The left forearm of a toy robot is a shell in two halves. It joins upper arm and hand, and a shield can be plugged into its outer side. Design the front half; 200,000 a year.

Datum: the shoulder's centre, x outward, y up; the seam is the plane through it (mm).

- Upper arm: enters from above, 12 wide and 6.2 deep before the seam. Its tongue fills the seam to 1.4 on each side, with holes of 2.4 at (15.6, −26.5) and 2.5 at (15.6, −35).
- Hand: a ring 18.8 across, 6 deep before the seam, centred at (14.9, −55.5). Its tongue, as thick, has a 3.2 hole at (24.4, −47.5). The hand must not turn.
- Shield, under 10 g: a peg along x at y = −30, in the seam plane, 11 long, 4.44 across at its tip and 4.67 at its root, which stops at x = 31.1. A child pulls it out and pushes it in, again and again.
- Rear half: a 2.3 × 10 screw from behind at the lower tongue hole.
- Drops from 0.85 m.

The shield's peg lies right in the seam. A socket split between two halves would open and lose its grip, so this half carries the whole ring, 7.6 mm across, and the rear half leaves room for it. The bore tapers with the peg, but grips it on its inner 1 mm only, 0.04 mm tight (4.54 mm at the inner end). A bore 0.08 mm tight all along would be too much for a child. With ABS at 2200 MPa, ring and peg would press on each other with about 10 MPa over 4.1 mm of length; at a friction of 0.3 that would take π × 4.6 × 4.1 × 10 × 0.3, or some 180 N, to pull, where a child manages perhaps 40 N. Half the tightness gives half the pressure, so the short grip takes π × 4.6 × 1 × 5 × 0.3, or some 22 N. Each 0.01 mm adds or takes about 5 N, so the side core that forms the bore gets its final size after the first mouldings. The rest of the bore clears the peg by 0.05 mm, from 4.65 mm to 4.71 mm at the surface. It widens outward all the way, so the core can be drawn.

The rest is an ABS shell, moulded with its pull square to the seam. Its walls are about 1.2 mm thick, but up to 2.5 mm along the sleeve's front and 3 mm beside the upper arm.

A pin of 2.2 mm passes through the upper arm's tongue and 3 mm on into the rear half. With the screw boss 8.5 mm below, it fixes the arm at two points. A 3 mm pin holds the hand's tongue; this lies in a close pocket, which stops it turning.

Outside, a raised pad runs beside the sleeve. Inside, a round bead follows the groove between them, which would otherwise thin the wall. The hollow rises into the pad as well and leaves 1.2 to 1.7 mm there. Without that, the wall under the pad's outer edge would grow to about 3 mm, which would leave sink marks and slow the cooling. Only at the shield's ring does the pad stay solid, nearly 4 mm thick, because the ring bars the core's way. That spot will still leave a sink mark, and as the thickest it sets the cooling time of the whole part. Where sleeve and elbow are thicker, slight sink marks can remain.

The part in CadQuery (millimetres):

```python
"""Left forearm front."""

import math
import cadquery as cq

S = "smooth"  # marks a point that a curve runs through; all other points are corners
WALL = 1.2  # shells
GAP = 0.15  # between neighbouring mouldings
DRAFT = 1  # degrees
RIB_DRAFT = 0.6
SKIN_DRAFT = 3  # of curved skins at the seam
UNDER = -1  # a half shell's skin starts this far behind its seam
GRIP_TIGHT, GRIP_L, GRIP_PLAY = 0.04, 1, 0.05  # of the shield's peg: interference on the diameter, the length that has it, and the play beyond
SHOULDER_X = 35.5
PILOT_D = 1.84
BOSS_D = 4.6
PIN_D, PIN_L, PIN_BOSS_D = 2.2, 3, 4.4
LUG_T = 1.4
UPPER_ARM = [((-1.5, -8.5), (8, 3.5), 6.2), ((2.2, -11.4), (12.4, -0.4), 6.4), ((6.2, -14.6), (17.4, -6), 6.4), ((8.9, -19.5), (20.8, -14), 6.2), ((9.9, -24.6), (21.7, -23.6), 6)]  # inner edge, outer edge, depth
SLEEVE = [(-19, 7.9, 24.6, 8.3), (-23.2, 6.6, 25.2, 9.3), (-25, 5, 25.8, 10.4), (-28, 5.6, 26, 10.4), (-44, 6, 27, 10.2), (-59, 8, 27.4, 7.5)]  # y, x from, x to, depth
SLEEVE_EDGE = [(3, -20.5), (33, -20.5), (33, -57.2), (24.8, -57.4), (20.8, -51.6, S), (14.7, -47.6, S), (9.6, -47), (3, -45.2)]
ARM_PAD = [(26, -13.9, S), (28.6, -18.4, S), (30.5, -25.5, S), (31.2, -35, S), (30.6, -46, S), (28.8, -56.5, S), (26.6, -61, S), (24.6, -55, S), (22.4, -44, S), (21.4, -34, S), (21.8, -24, S), (23.4, -16.5, S)]
ARM_PAD_DEPTH = 9.3
ELBOW = [(-3.5, 10, 18.4, 6.6), (-10.5, 7, 22.9, 7.9), (-16, 7, 24.3, 8), (-22, 8, 24.2, 7.6)]
ELBOW_EDGE = [(18, -4.7), (26, -6.5), (26, -21.5), (13.8, -21.5), (12.9, -14)]
SCOOP, SCOOP_DEPTH = [(2, -24.6), (8, -26, S), (12.6, -31, S), (14.6, -39, S), (14.8, -50), (2, -50)], 0.7
FOREARM_ROOM = [(-19, 7.9, 25.3, 7.2), (-26, 6.5, 29.4, 9.1), (-44, 6.9, 30.2, 9.1), (-58, 8.7, 28, 7.2)]
KEEL, KEEL_R = [(24.3, -20, 8), (24.4, -28, 10.4), (24.6, -36, 10.8), (26.2, -54, 8.4)], 2.8  # a round bead keeps the wall under the groove between sleeve and pad
ARM_PIN, ARM_SCREW = (15.6, -26.5), (15.6, -35)
HAND_AT = (14.9, -55.5)
HAND_R = 9.4
HAND_DEPTH = 6
HAND_TURN = 40
HAND_PIN_R = 12.4
HAND_PIN_D, HAND_LUG_W = 3, 6.8
GRIP_D = 4.5
SHIELD_GRIP_Z = -8
SHIELD_Y, SOCKET_X, SOCKET_D = -30, 26.8, 7.6
SHIELD_X = 66.6


def rect(x0, x1, y0, y1):
    return [(x0, y0), (x1, y0), (x1, y1), (x0, y1)]


def polar(r, angle, centre=(0, 0)):
    return centre[0] + r * math.cos(math.radians(angle)), centre[1] + r * math.sin(math.radians(angle))


def lean(height, angle=DRAFT):
    return height * math.tan(math.radians(angle))


def shifted(outline, inset):
    """An outline moved inward."""
    spots = [cq.Vector(p[0], p[1], 0) for p in outline]
    hand = math.copysign(1, sum(a.cross(b).z for a, b in zip(spots, spots[1:] + spots[:1])))
    normals = [cq.Vector(0, 0, hand).cross(b - a).normalized() for a, b in zip(spots, spots[1:] + spots[:1])]
    moved = [spot + (m + n) * (inset / (1 + m.dot(n))) for spot, m, n in zip(spots, normals[-1:] + normals, normals)]
    return [(spot.x, spot.y, *p[2:]) for spot, p in zip(moved, outline)]


def sides(spots, like):
    """The edges of a closed wire through spots, with the corners and the spacing of the outline like."""
    spots, count = [cq.Vector(p) for p in spots], len(like)
    corners = [k for k, p in enumerate(like) if S not in p]
    edges = []
    for a, b in zip(corners or [0], [*corners[1:], corners[0] + count] if corners else [count]):
        run, steps = [spots[k % count] for k in range(a, b + 1)], [0.0]
        for k in range(a, b):
            steps.append(steps[-1] + math.dist(like[k % count][:2], like[(k + 1) % count][:2]))
        ways = None if corners else [(run[1] - run[-2]) * (1 / (steps[1] + steps[-1] - steps[-2]))] * 2
        edges.append(cq.Edge.makeLine(*run) if len(run) == 2 else cq.Edge.makeSpline(run, ways, parameters=steps, scale=False))
    return edges


def loop(spots, like):
    return cq.Wire.assembleEdges(sides(spots, like))


def flat(outline, z=0, inset=0):
    return loop([(p[0], p[1], z) for p in shifted(outline, inset)], outline)


def loft(wires, ruled=False):
    return cq.Workplane(obj=cq.Solid.makeLoft(wires, ruled))


def prism(outline, z0, z1, inset=0, draft=DRAFT):
    """An outline drawn from z0 to z1; it narrows toward z1."""
    return loft([flat(outline, z0, inset), flat(outline, z1, inset + lean(abs(z1 - z0), draft))], ruled=True)


def post(at, d, z0, z1, draft=RIB_DRAFT):
    """A round post or hole, d across at its tip z1 and wider at its root z0."""
    high = abs(z1 - z0)
    way = cq.Vector(0, 0, math.copysign(1, z1 - z0))
    return cq.Workplane(obj=cq.Solid.makeCone(d / 2 + lean(high, draft), d / 2, high, cq.Vector(*at, z0), way))


def quadrant(width, depth, full, count):
    """Evenly spaced (share of the width, z) on a quarter superellipse that leans in at the seam."""
    high = depth - UNDER
    fine = [(math.cos(t) ** (2 / full), math.sin(t) ** (2 / full)) for t in (k * math.pi / 800 for k in range(400))] + [(0, 1)]
    fine = [(s * (1 - lean(high, SKIN_DRAFT) * h / width), UNDER + high * h) for s, h in fine]
    run = [0]
    for (s, z), (t, w) in zip(fine, fine[1:]):
        run.append(run[-1] + math.hypot((t - s) * width, w - z))
    spots = []
    for k in range(count):
        i = max(j for j, length in enumerate(run) if length <= run[-1] * k / count)
        f = (run[-1] * k / count - run[i]) / (run[i + 1] - run[i])
        spots.append(tuple(a + (b - a) * f for a, b in zip(fine[i], fine[i + 1])))
    return spots + fine[-1:]


def pillow(outline, depth, full, inset=0, centre=(0, 0)):
    """Half a cushion on an outline. full: 2 is elliptic, 4 nearly square."""
    edge, (x, y) = shifted(outline, inset), centre
    width = sum(math.dist(p[:2], centre) for p in edge) / len(edge)
    return loft([loop([(x + (p[0] - x) * s, y + (p[1] - y) * s, z) for p in edge], outline) for s, z in quadrant(width, depth - inset, full, 11)[:-1]])


def limb(rows, full, inset=0, ruled=False):
    """Half a limb through arches. A row is (one edge, the other edge, depth)."""
    arches = []
    for a, b, depth in rows:
        start, end = cq.Vector(*a, 0), cq.Vector(*b, 0)
        middle, across = (start + end) * 0.5, (end - start).normalized()
        width = math.dist(a, b) / 2 - inset
        side = quadrant(width, depth - inset, full, 6)
        spots = [middle + across * (s * width) + cq.Vector(0, 0, z) for s, z in side + [(-s, z) for s, z in side[-2::-1]]]
        step = (spots[1] - spots[0]).Length
        ways = [(across * -lean(1, SKIN_DRAFT) + cq.Vector(0, 0, way)) * step for way in (1, -1)]
        arch = cq.Edge.makeSpline(spots, ways, parameters=[float(k) for k in range(13)], scale=False)
        arches.append(cq.Wire.assembleEdges([arch, cq.Edge.makeLine(spots[-1], spots[0])]))
    return loft(arches, ruled)


def level(rows):
    """Rows of (y, x from, x to, depth) as rows for limb()."""
    return [((x0, y), (x1, y), depth) for y, x0, x1, depth in rows]


def height(skin, x, y):
    line = cq.Edge.makeLine(cq.Vector(x, y, -5), cq.Vector(x, y, 40))
    return max([0, *(v.Z for v in line.intersect(skin.val()).Vertices())])


def bevelled(skin, outline, rise, bevel):
    """A column on an outline whose side crosses the skin as a bevel: it bounds a raised or sunk panel."""

    def edges(inset):
        return sides([p[:2] for p in shifted(outline, inset)], outline)

    counts = [math.ceil(edge.Length() / 4) for edge in edges(0)]

    def spots(inset):
        found = []
        for edge, count in zip(edges(inset), counts):
            for k in range(count):
                p = edge.positionAt(k / count)
                found.append((p.x, p.y, S) if k else (p.x, p.y))
        return found

    fine = spots(0)
    foot = [cq.Vector(p[0], p[1], height(skin, p[0], p[1])) for p in fine]
    brow = [cq.Vector(p[0], p[1], height(skin, p[0], p[1]) + rise) for p in spots(bevel)]
    outer, inner = [a + (a - b) * 0.6 for a, b in zip(foot, brow)], [b + (b - a) * 0.6 for a, b in zip(foot, brow)]
    first, last = (-25, 70) if rise > 0 else (70, -25)
    rings = [[(p[0], p[1], first) for p in spots(-0.6 * bevel - 0.8)], outer, inner, [(p[0], p[1], last) for p in spots(1.6 * bevel + 0.8)]]
    return loft([loop(ring, fine) for ring in rings], ruled=True)


def hole(at, d, z0, z1):
    """A cored hole, d across at its mouth z0."""
    return post(at, d - 2 * lean(abs(z1 - z0), RIB_DRAFT), z0, z1)


def pin(at, z0, z1, d=PIN_D):
    way, root = math.copysign(0.3, z1 - z0), d / 2 + lean(abs(z1 - z0), RIB_DRAFT)
    profile = [(0, z0), (root, z0), (d / 2, z1 - way), (d / 2 - 0.25, z1), (0, z1)]
    return cq.Workplane("XZ", origin=(*at, 0)).polyline(profile).close().revolve(360, (0, 0), (0, 1))


def sleeve_skin(inset=0):
    return limb(level(SLEEVE), 2.9, inset, ruled=True)


def arm_pad(inset=0):
    return pillow(ARM_PAD, ARM_PAD_DEPTH, 2.6, inset, (26, -34))


def trimmed_pad(inset=0):
    return arm_pad(inset).intersect(prism(rect(0, 40, SLEEVE_EDGE[2][1] + 0.3, 0), -2, 14, inset))


def forearm_room(inset):
    """The hollow of the sleeve, and that of the pad, which keeps the wall there even."""
    keel = loft([cq.Wire.makeCircle(KEEL_R + inset, cq.Vector(*at), cq.Vector(0, 1, 0)) for at in KEEL])
    return (
        limb(level(FOREARM_ROOM), 2.5, inset)
        .intersect(prism(SLEEVE_EDGE, -2, 14, inset))
        .cut(post(HAND_AT, 2 * (HAND_R + inset), 14, -2))
        .cut(keel)
        .union(trimmed_pad(inset))
    )


HAND_PIN = polar(HAND_PIN_R, HAND_TURN, HAND_AT)
HAND_LUG = [(HAND_PIN_R + x * HAND_LUG_W / 2, y * HAND_LUG_W / 2) for x, y in ((-1.3, -1), (0.45, -1), (1, -0.45), (1, 0.45), (0.45, 1), (-1.3, 1))]


def shield_socket():
    """It widens with the peg: tight on a short length at the ring's inner end, and clear of the peg from there out."""
    start, step, end = SHIELD_X - SHOULDER_X + SHIELD_GRIP_Z, SOCKET_X + GRIP_L, SHIELD_X - SHOULDER_X + 2
    spots = ((start, -GRIP_TIGHT), (step, -GRIP_TIGHT), (step, GRIP_PLAY), (end, GRIP_PLAY))
    side = [(x, -(GRIP_D + more) / 2 - lean(x - start, RIB_DRAFT)) for x, more in spots]
    return cq.Workplane("XZ", origin=(0, SHIELD_Y, 0)).polyline([(start, 0), *side, (end, 0)]).close().revolve(360, (0, 0), (1, 0))


def socket_ring(more=0):
    start = SOCKET_X - 0.5
    return cq.Workplane(obj=cq.Solid.makeCylinder(SOCKET_D / 2 + more, 34 - start, cq.Vector(start, SHIELD_Y, 0), cq.Vector(1, 0, 0)))


hollow = forearm_room(WALL)
boss_room = forearm_room(WALL / 2)


def screw_boss(body, at, z0=0):
    """A boss in a front half that a screw cuts into."""
    top = min(height(hollow, *polar(PIN_D / 2 + 0.1, angle, at)) for angle in (0, 90, 180, 270)) - 0.2
    return body.union(post(at, BOSS_D, 26, z0).intersect(boss_room)).cut(hole(at, PILOT_D, z0 - 0.1, top))


def pin_boss(body, at, z0=0, d=PIN_D):
    boss = post(at, max(PIN_BOSS_D - 0.8, d + 0.8), 26, z0).intersect(boss_room)
    return body.union(boss).union(pin(at, z0 + 0.5, -z0 - PIN_L, d))


def forearm_shell():
    sleeve = sleeve_skin()
    scoop = bevelled(sleeve, SCOOP, -SCOOP_DEPTH, 1.2).cut(sleeve_skin(SCOOP_DEPTH))
    shell = (
        sleeve.cut(scoop)
        .intersect(prism(SLEEVE_EDGE, -2, 14))
        .union(trimmed_pad())
        .union(limb(level(ELBOW), 2.7).intersect(prism(ELBOW_EDGE, -2, 14)))
        .cut(hollow)
        .intersect(cq.Workplane("XY").box(100, 200, 40, centered=(True, True, False)))
    )
    # Room for the upper arm and the hand.
    hand_lug = prism(HAND_LUG, -2, LUG_T + 0.05, -GAP).rotate((0, 0, 0), (0, 0, 1), HAND_TURN).translate((*HAND_AT, 0))
    return (
        shell.cut(limb(UPPER_ARM, 2.2, -GAP))
        .cut(post(HAND_AT, 2 * (HAND_R + 0.03), -2, HAND_DEPTH + 0.1, DRAFT))
        .cut(hand_lug)
    )


def forearm_front():
    boss = rect(SOCKET_X, 35, SHIELD_Y - SOCKET_D / 2, SHIELD_Y + SOCKET_D / 2)  # the shield's socket, a whole ring across the seam
    forearm = (
        forearm_shell()
        .union(prism(boss, 0, 12, draft=-RIB_DRAFT).intersect(boss_room))
        .union(arm_pad().mirror("XY").intersect(socket_ring(-0.05)).intersect(prism(boss, 0, -5, draft=RIB_DRAFT)))
        .cut(shield_socket())
    )
    forearm = screw_boss(forearm, ARM_SCREW, LUG_T)
    forearm = pin_boss(forearm, ARM_PIN, LUG_T)
    return pin_boss(forearm, HAND_PIN, LUG_T, HAND_PIN_D)


result = forearm_front()
```
